We need the counter-clockwise propeller (seen from above) for a six-rotor drone, 15,000 a year. It should give 9 N at 8,000 rpm for no more than 0.13 N m, and it spends most of its life near 4,800 rpm at 3.2 N. The next rotor's axis is 260 mm away; leave at least 8 mm between tips.

It goes on by hand with a quarter turn and must sit without play. Heights from the motor's top face: the adapter has a 22 mm disc up to 3.6 mm, then a cone from 11.5 mm across at 3.6 mm to 10 mm at 5.9 mm, then a post to 7.8 mm. Two opposite lugs, 4.2 mm wide, reach 7 mm from the axis between 5.9 and 7.8 mm. Square to them, a sprung lock 4.4 mm wide and 13.4 mm long rises to 4.9 mm. Its button, at 9.2 mm, is pressed from above. The clockwise motors have lugs 3.2 mm wide that reach 8 mm; this propeller must not fit those.

At full speed the tips run at 838 rad/s x 0.124 m = 104 m/s, so the blades have to be light and stiff. Glass-filled nylon, moulded in one piece with the hub, suits that and the quantity.

The diameter is 248 mm, which leaves 12 mm between tips. The chord is widest, 27 mm, about a third of the way out. Pitch falls from 26° near the hub to 10° at the tip, because the outer blade meets the air faster. Thickness goes from 4.2 mm at the root to 1.4 mm. Thrust and torque need a test stand.

The hub is 25 mm across. Its keyway, 4.6 x 14.6 mm, passes this adapter's lugs but not the others, which are 16 mm over their ends. After the quarter turn the lugs meet two stops, and the motor drives against these. Ramps 0.3 mm high beside the keyway make the lugs pull the hub down to the cone. The floor that the lugs end on lies at 6.0 mm, 0.1 mm above their undersides, because the hub's cone is the same size as the adapter's. With the floor at 5.9 mm nothing would press the two together; moulded 0.05 mm low, it would leave 0.05 mm of play, and the thrust would lift the hub off the cone. At 6.0 mm the same error still leaves 0.05 mm to press with. The hub's underside lies at 3.8 mm: drawn down by the whole 0.1 mm, it still clears the adapter's disc, at 3.6 mm, by 0.1 mm, so the cone grips first. Above the cone the bore is 10.1 mm wide, to pass the post. The lock then rises into the empty keyway. How hard the quarter turn goes by hand needs a trial with the first mouldings.

The model, in FreeCAD:

```python
"""Left propeller. Hand 1 turns counter-clockwise, seen from above."""

import math

import FreeCAD as App
import Part
from FreeCAD import Vector

DRAFT = 1
ADAPTER_BASE = 3.6
POST_D = 10
POST_TOP = 7.8
LUG_Z, LUG_RAMP, SEAT_ANGLE = 5.9, 0.3, 18  # the lugs ride up the ramps and draw the hub on to the post's cone
LUG_FLOOR = LUG_Z + 0.1  # the lugs end on this floor and press the hub on to the cone
LUGS = {1: (4.2, 7), -1: (3.2, 8)}  # width and reach, for each hand
HUB_D, HUB_Z, HUB_RECESS = 25, (3.8, 9.4), 17.6
BLADE = [(8.5, 12.5, 8, 4.2, 6.4), (16, 14, 17, 3.8, 6.2), (27, 21, 26, 2.9, 5), (42, 27, 24, 2.3, 4.4), (60, 26, 20, 2.1, 5.2), (80, 22.5, 16, 1.8, 6.3),
         (100, 18, 13, 1.6, 7.1), (115, 13, 11, 1.5, 7.6), (124, 7, 10, 1.4, 8)]
CAMBER, BLADE_EDGE = 0.04, 0.8


def sin(a):
    return math.sin(math.radians(a))


def cos(a):
    return math.cos(math.radians(a))


def tan(a):
    return math.tan(math.radians(a))


def turn(x, y, angle):
    return x * cos(angle) - y * sin(angle), x * sin(angle) + y * cos(angle)


def between(rows, s):
    """The row at s, on curves that pass through the rows and never overshoot them."""
    s = min(max(s, rows[0][0]), rows[-1][0])
    rates = [[(v - u) / (b[0] - a[0]) for u, v in zip(a, b)] for a, b in zip(rows, rows[1:])]
    slopes = [rates[0], *([2 * p * q / (p + q) if p * q > 0 else 0 for p, q in zip(a, b)] for a, b in zip(rates, rates[1:])), rates[-1]]
    k = min(sum(r[0] <= s for r in rows), len(rows) - 1) - 1
    h = rows[k + 1][0] - rows[k][0]
    t = (s - rows[k][0]) / h
    return [(1 + 2 * t) * (1 - t) ** 2 * a + t * (1 - t) ** 2 * h * p + t * t * (3 - 2 * t) * b + t * t * (t - 1) * h * q
            for a, b, p, q in zip(rows[k], rows[k + 1], slopes[k], slopes[k + 1])]


SIDES = [0, 180]
SEAT_D = POST_D + 2 * (LUG_Z - ADAPTER_BASE) * tan(SEAT_ANGLE)


def on_sides(shape):
    """The shape on each side of the hub."""
    return [shape.rotated(Vector(0, 0, 0), Vector(0, 0, 1), side) for side in SIDES]


def blade_point(row, along, side):
    """On a blade's section: along runs from the leading edge (0) to the trailing edge (1); side is 1 on top, -1 below."""
    radius, chord, pitch, thick, height = row
    half = BLADE_EDGE / 2 + (thick - BLADE_EDGE) * 1.3 * math.sqrt(along) * (1 - along)
    y, z = turn(chord * (0.45 - along), 0, pitch)
    return Vector(radius, y, height + z + chord * CAMBER * (4 * along * (1 - along) - 0.7) + side * half)


def blade_curve(points):
    curve = Part.BSplineCurve()
    curve.interpolate(Points=points, Parameters=BLADE_STATIONS)
    return curve.toShape()


def blade_section(row):
    top, under = ([blade_point(row, along, side) for along in BLADE_STATIONS] for side in (1, -1))
    return Part.Wire([blade_curve(top), Part.makeLine(top[-1], under[-1]),
                      blade_curve(under), Part.makeLine(under[0], top[0])])


BLADE_STATIONS = [0.0, 0.1, 0.3, 0.6, 1.0]
BLADE_ROWS = [between(BLADE, BLADE[0][0] + (BLADE[-1][0] - BLADE[0][0]) * k / 12) for k in range(13)]
hand = 1

width, reach = LUGS[hand]
blade = Part.makeLoft([blade_section(row) for row in BLADE_ROWS], True, False, False, 8)
low, top = HUB_Z
middle = BLADE[0][4]

profile = [(0, low), (HUB_D / 2 - 0.1, low), (HUB_D / 2, middle), (HUB_D / 2 - 0.1, top - 0.6), (HUB_D / 2 - 0.7, top), (0, top), (0, low)]
hub = Part.Face(Part.makePolygon([Vector(x, 0, z) for x, z in profile]))
propeller = hub.revolve(Vector(0, 0, 0), Vector(0, 0, 1), 360)
propeller = propeller.multiFuse(on_sides(blade)).removeSplitter()

depth = top - LUG_FLOOR
propeller = propeller.cut(Part.makeCone(HUB_RECESS / 2, HUB_RECESS / 2 + depth * tan(DRAFT), depth, Vector(0, 0, LUG_FLOOR)))

# the lugs drive these stops
stop = Part.makeBox(HUB_RECESS / 2 - POST_D / 2, 1.45, POST_TOP - LUG_Z + 0.2,
                    Vector(POST_D / 2 + 0.4, width / 2 + 0.05, LUG_Z - 0.2))
propeller = propeller.multiFuse(on_sides(stop)).removeSplitter()

propeller = propeller.cut(Part.makeCone(SEAT_D / 2, POST_D / 2, LUG_Z - ADAPTER_BASE, Vector(0, 0, ADAPTER_BASE)))
propeller = propeller.cut(Part.makeCylinder(POST_D / 2 + 0.05, LUG_FLOOR - ADAPTER_BASE, Vector(0, 0, ADAPTER_BASE)))  # passes the post above the cone

slot = Part.makeBox(width + 0.4, 2 * reach + 0.6, LUG_FLOOR - low, Vector(-width / 2 - 0.2, -reach - 0.3, low))
slot = slot.makeFillet(0.6, [e for e in slot.Edges if e.BoundBox.ZLength > 1])
propeller = propeller.cut(slot)

ramp = [(width / 2 + 0.2, LUG_FLOOR - LUG_RAMP), (width / 2 + 1.7, LUG_FLOOR)]
ramp += [(-x, z) for x, z in ramp[::-1]]
ramps = Part.Face(Part.makePolygon([Vector(x, -reach - 0.1, z) for x, z in ramp + ramp[:1]]))
propeller = propeller.cut(ramps.extrude(Vector(0, 2 * (reach + 0.1), 0))).removeSplitter()

if hand < 0:
    propeller = propeller.mirror(Vector(0, 0, 0), Vector(0, 1, 0))

result = propeller
Part.show(result)
```
